A spray tank's strainer screws up into its outlet from below, and the joint must not weep. The strainer has an M24 thread and a flat collar 34 mm across; the outlet's lower face is flat and 48 mm across. The liquid is water-based crop chemical with at most half a metre of head above the joint. Crews often take the strainer out to clean it, so the seal must survive many refittings. 200 are used a year, plus spares.

Half a metre of head is only 0.05 bar, so a plain flat ring between the two faces is enough, with no groove to machine or clean. EPDM suits water-based chemicals and recovers after each refitting.

The ring is cut by laser from 2 mm sheet, which needs no tool at this volume. Its 24.2 mm bore slips over the thread, and its 34 mm outside matches the collar, leaving a sealing band 4.9 mm wide. Tightened by 0.3 mm it is squeezed 15 %, enough to fill small scratches without pushing the rubber out.

The part in build123d (millimetres):

```python
"""Outlet gasket."""

import math
from build123d import *

GASKET = 2
OUTLET_THREAD = 24
STRAINER_HEAD = 34


def drill(holes):
    """Takes the holes out of the part that is being built."""
    tools = []
    for h in holes:
        r, mouth = (h.ream or h.d) / 2, (h.tap or h.ream or h.d) / 2
        steps = [(mouth, 0), (mouth, h.tap_depth), (r, h.tap_depth)] if h.tap else [(r, 0)]
        outline = [(0, 0), *steps, (r, h.depth), (0, h.depth + (0 if h.flat else r / math.tan(math.radians(59))))]
        tools.append(Plane(h.at, z_dir=h.along).location * Solid.revolve(Face(Wire.make_polygon([(x, 0, z) for x, z in outline])), 360, Axis.Z))
    for tool in tools:
        add(tool, mode=Mode.SUBTRACT)


def tube(d, wall, long, holes=()):
    with BuildPart() as piece:
        with BuildSketch():
            Circle(d / 2)
            Circle(d / 2 - wall, mode=Mode.SUBTRACT)
        extrude(amount=long)
        drill(holes)
    return piece.part


bore = OUTLET_THREAD + 0.2
d = STRAINER_HEAD
high = GASKET

result = tube(d, (d - bore) / 2, high)
```
